A camera lift has two pairs of parallel arms, one pair on each side of the hull. Design the lower, driven arm.

It sits on the lift shaft's end, a square of 7.92 mm that reaches 5.7 mm into the arm and has its corners turned down to 10.6 mm diameter. At 250 mm from there it turns on the camera cradle by a plain bush of 10 mm outside diameter. When folded it lies on a rest 153 mm from the shaft, whose top is 9 mm below the line between the two centres. The upper arm then runs parallel, 29 mm above that line, and reaches 9 mm down from its own centreline.

Normally the two lower arms share the shaft's torque. A clutch limits that to 24 N m, and a knock may put it all through one arm. The lift swings through 72°, in sewage, and has to stay free of rust where the bush and the square fit.

Flat plate does this job: I laser-cut the arm from 6 mm stainless 316, which needs no coating that the joints would rub off.

The strip is 18 mm wide, so its lower edge meets the rest. With all 24 N m in one arm it bends at 24,000/(6 × 18²/6) = 74 MPa. At the shaft it grows to a round of 12 mm radius, blended in by 10 mm fillets, to make up for the hole. This still clears the folded upper arm by 8 mm.

The 8 mm square takes the torque without a key. It is the hardest-worked spot, as the shaft's turned corners leave flats only √(10.6² − 7.92²) = 7.04 mm wide: pressure at their edges rises to about 3 × 24,000/(7.04² × 5.7) = 255 MPa if one arm carries everything, a quarter above this steel's yield of about 205 MPa, and half of that when both share. So a hard knock can dent the hole at those edges and leave the arm a little play. It still holds the torque: evened out over the loaded half of each flat, the pressure is 2 × 24,000/(7.04² × 5.7) = 170 MPa. To spare the hole, the plate must change from 316 to duplex stainless 2205: it yields at 450 MPa or more, well above those 255 MPa, and withstands sewage at least as well without a coating. The square is broached after cutting. The far hole is cut small and reamed to 10 mm, for a press fit on the bush.

CAD program (build123d, mm):

```python
"""Lower arm."""

import math
from collections import namedtuple
from build123d import *

DRILL_POINT = 140
ARM_L = 250
ARM_W = 18
ARM_T = 6
ARM_HUB_R = 12
LIFT_SQUARE = 8
PIVOT_BUSH_D = 10
Holes = namedtuple("Holes", "plane at d depth pitch ream through sink bore", defaults=(0, False, False, 0, None))


def reamed(plane, at, d, depth, through=False):
    return Holes(plane, at, d, depth, ream=True, through=through)


def pilot(hole):
    """Diameter and depth of the drill that goes ahead of a tap or reamer."""
    if hole.pitch:
        return round(hole.d - hole.pitch, 2), hole.depth + 1.6 * hole.pitch
    return (round(hole.d - 0.2, 2), hole.depth + 0.6) if hole.ream else (hole.d, hole.depth)


def drill(*patterns):
    """Cuts hole patterns into the part that is being built. Each pattern's plane faces out of the metal."""
    for hole in patterns:
        r, (core, deep) = hole.d / 2, pilot(hole)
        mouth = [(hole.sink / 2, 0), (r, r - hole.sink / 2)] if hole.sink else [(r, 0)]
        if hole.bore:
            mouth = [(hole.bore[0] / 2, 0), (hole.bore[0] / 2, -hole.bore[1]), (r, -hole.bore[1])]
        run_out = [(core / 2, -hole.depth), (core / 2, -deep)] if deep > hole.depth else []
        end = [(0, -hole.depth)] if hole.through else [*run_out, (0, -deep - core / 2 / math.tan(math.radians(DRILL_POINT / 2)))]
        tool = Solid.revolve(Face(Wire.make_polygon([(x, 0, z) for x, z in [(0, 0), *mouth, (r, -hole.depth), *end]])), 360, Axis.Z)
        add([tool.moved(at) for at in places(hole)], mode=Mode.SUBTRACT)


def places(hole, lift=0):
    """Where the screws or pins of a pattern sit."""
    return [hole.plane.location * Pos(x, y, lift) for x, y in hole.at]


def arm_outline(hub_r=0, tail=0):
    with BuildSketch() as outline:
        with Locations(((ARM_L - tail) / 2, 0)):
            SlotCenterToCenter(ARM_L + tail, ARM_W)
        if hub_r > ARM_W / 2:
            Circle(hub_r)
            fillet([v for v in outline.vertices() if 0 < v.X < hub_r and abs(v.Y) > 1], 10)
    return outline.sketch


LOWER_ARM_BORE, UPPER_ARM_BORES = (reamed(Plane.XY.offset(ARM_T), at, PIVOT_BUSH_D, ARM_T, True) for at in ([(ARM_L, 0)], [(0, 0), (ARM_L, 0)]))

with BuildPart() as arm:
    extrude(arm_outline(ARM_HUB_R), ARM_T)
    Box(LIFT_SQUARE, LIFT_SQUARE, 3 * ARM_T, mode=Mode.SUBTRACT)
    drill(LOWER_ARM_BORE)

result = arm.part
```
